In a fluorescence microscope, a parallel beam 16 mm across leaves a filter cube and has to be focused on a camera; this part holds lens and camera in line and keeps room light out, and 600 are needed a year. The lens is 25 mm across and 7 mm thick and focuses 125 mm behind its middle, while the camera has a female C-mount (25.4 mm, pitch 0.794), with its sensor 17.526 mm behind the mounting face. A support 15 mm thick with a 32 mm bore carries the part; measured from the support's rear face, the filter cubes slide past 65.5 mm ahead, and a moving bar passes 20 mm below the axis.

The distance from lens to sensor sets the length. The lens lies 1 mm inside the mouth, so its middle is 4.5 mm in, and the camera's face must stand at 125 + 4.5 - 17.5 = 112 mm.

The part is turned from aluminium 6061-T6 tube and anodised black. The lens seat, the outside that fits the support and the shoulder are cut in one chucking, so they share an axis; the camera's thread follows.

The front 61.5 mm is 31.96 mm across and slides into the 32 mm bore. There a step to 35 mm stops against the support's rear face. The mouth then ends 4 mm short of the passing cubes, and the front part clears the moving bar by 4 mm.

A 20 mm bore passes the 16 mm beam and leaves a ledge of 2.5 mm behind the lens, whose seat is 25.1 mm. Behind the C-mount thread, a relief 1.5 mm long lets the camera screw right up to its face.

The part in CadQuery (millimetres):

```python
"""Lens tube.

It stands on its mouth at Z = 0, with the camera's end up; the support's rear face is at Z = 61.5.
TUBE_Y and TUBE_MOUNT_Y are the places of the mouth and of the support's middle along the beam.
"""

import cadquery as cq

TUBE_Y, TUBE_D, TUBE_L = -26, 32, 112
TUBE_MOUNT_Y = 28
TUBE_SEAT = TUBE_MOUNT_Y + 7.5 - TUBE_Y  # the shoulder lies on the support's rear face

result = (
    cq.Workplane("XY")
    .circle((TUBE_D - 0.04) / 2)
    .extrude(TUBE_SEAT)
    .faces(">Z")
    .workplane()
    .circle((TUBE_D + 3) / 2)
    .extrude(TUBE_L - TUBE_SEAT)
    .faces(">Z")
    .workplane()
    .circle(23.8 / 2)
    .extrude(1.5)
    .faces(">Z")
    .workplane()
    .circle(25.4 / 2)
    .extrude(2.5)  # C-mount male
    .faces("<Z")
    .workplane()
    .cboreHole(20, 25.1, 8)
)
```
